Rubber hose with an outside diameter of 46 mm takes air tubes and cables along a robot's arm to its gripper, and this part straps it down on flat metal at four places, so 3,200 are needed a year. Each place offers two M6 threads 82 mm apart, centred under the hose. The arm's swings tug the hose lengthwise with up to 100 N, and it must not creep, because the free loop beyond the clamp is set to length. The rubber must not be cut. On one mounting two of these sit 34 mm apart along the hose. There is wood dust, some oil mist and constant vibration.

The hose must be held fast without being cut. The arch is 45 mm high inside and 45 mm wide at the hose's mid-height, so the hose is squeezed by 1 mm at the top and about 0.5 mm at each side when the feet are screwed down. Two low ridges, 2.4 mm wide at the root, press 1.2 mm deeper and resist creeping; a pull test must confirm the 100 N, and that the rubber stays whole. Sharp crests, of 77 degrees, and square inner edges at both ends of the arch could cut the rubber as the hose tugs and shakes. So the crests are rounded to a radius of 0.5 mm, and those end edges to 1 mm.

A length of 30 mm fits the 34 mm pitch. The feet make it 104 mm wide, which leaves about 8 mm of plastic outside the 6.6 mm screw holes.

PA6 with 30% glass is stiff and stands oil. It still creeps a little under the screw heads, so the screws go in with thread locker, which keeps them from shaking loose. At 3,200 a year a mould pays, and the shape is made for it. Arch and feet are 3.5 and 4 mm thick, so they cool evenly. The opening widens toward the base and the ridges run the way the core draws, so the tool needs no slides. The outside has 1 degree of draft.

CAD program (FreeCAD, mm):

```python
"""Hose clamp."""

import math

import FreeCAD as App
import Part
from FreeCAD import Vector

CLEARANCE = {3: 3.4, 4: 4.5, 5: 5.5, 6: 6.6, 8: 9, 10: 11, 12: 13.5, 16: 17.5, 20: 24, 24: 25}


class CLAMP:
    hole = 46
    wall = 4
    wide = 104
    long = 30
    screws = 82


# A hose clamp is tighter all round, and two ribs bite into the hose. Their crests and the arch's end edges are round, so as not to cut it
class HOSE_GRIP:
    squeeze = 1
    ribs = (-7, 7)
    rib = (2.4, 1.5)
    crest = 0.5  # the crest's radius takes 0.3 off the rib's height
    end_edge = 1
    wall = 3.5


def outline(points, y):
    """A polygon with round corners, in the side view at y: (x, z, radius)."""
    places = [Vector(x, y, z) for x, z, _ in points]
    rounds = []
    for i, p in enumerate(places):
        radius = points[i][2]
        before = (places[i - 1] - p).normalize()
        after = (places[(i + 1) % len(places)] - p).normalize()
        half = before.getAngle(after) / 2
        reach = radius / math.tan(half)
        middle = p + (before + after).normalize() * (radius / math.sin(half) - radius)
        rounds.append((p + before * reach, middle, p + after * reach))
    edges = []
    for i, (start, middle, end) in enumerate(rounds):
        if points[i][2]:
            edges.append(Part.Arc(start, middle, end).toShape())
        edges.append(Part.LineSegment(end, rounds[(i + 1) % len(rounds)][0]).toShape())
    return Part.Wire(edges)


def clamp_points(at):
    return [(at[0] - CLAMP.screws / 2, at[1]), (at[0] + CLAMP.screws / 2, at[1])]


def clamp_body(over=CLAMP.wall):
    """over: how far the arch stands out from what it holds."""
    c, r = CLAMP, CLAMP.hole / 2 + over
    half = [(c.wide / 2, 0, 0), (c.wide / 2 - 0.1, c.wall, 1), (r + 1, c.wall, 2), (r, c.hole + over, r - 1)]
    profile = outline(half + [(-x, z, k) for x, z, k in half[::-1]], -c.long / 2)
    body = Part.Face(profile).extrude(Vector(0, c.long, 0))
    # both ends lean in by 1 degree
    high = c.hole + over
    low_y, top_y = c.long / 2, c.long / 2 - high * math.tan(math.radians(1))
    ends = [(-low_y, 0), (low_y, 0), (top_y, high), (-top_y, high), (-low_y, 0)]
    taper = Part.Face(Part.makePolygon([Vector(-c.wide, y, z) for y, z in ends]))
    return body.common(taper.extrude(Vector(2 * c.wide, 0, 0)))


def clamp_opening(y, inset=0):
    r, top = CLAMP.hole / 2 - inset, CLAMP.hole - inset
    return outline([(-r - 1, 0, 0), (r + 1, 0, 0), (r, top, r - 1), (-r, top, r - 1)], y)


wide, high = HOSE_GRIP.rib
normals = [Vector(k * high / 4, wide / 2, 0).normalize() for k in range(-4, 5)]  # from flank to flank; the crest is drawn in flats, within 0.01 of its radius
crest = [(HOSE_GRIP.crest * n.x, high + HOSE_GRIP.crest * (n.y - 1 / normals[0].y)) for n in normals]
lining = [(-CLAMP.long, 0), *((y + u, rise) for y in HOSE_GRIP.ribs for u, rise in ((-wide / 2, 0), *crest, (wide / 2, 0))), (CLAMP.long, 0)]

clamp = clamp_body(HOSE_GRIP.wall - HOSE_GRIP.squeeze)
clamp = clamp.cut(Part.makeLoft([clamp_opening(y, HOSE_GRIP.squeeze + rise) for y, rise in lining], True, True))
# the arch's inner edges at both ends
end_edges = [e for e in clamp.Edges if all(abs(v.X) < CLAMP.hole / 2 + 1 and abs(v.Y) > CLAMP.long / 3 and v.Z < CLAMP.hole for v in e.Vertexes)]
clamp = clamp.makeFillet(HOSE_GRIP.end_edge, end_edges)
for x, y in clamp_points((0, 0)):
    clamp = clamp.cut(Part.makeCylinder(CLEARANCE[6] / 2, CLAMP.wall, Vector(x, y, 0)))

result = clamp
Part.show(result)
```
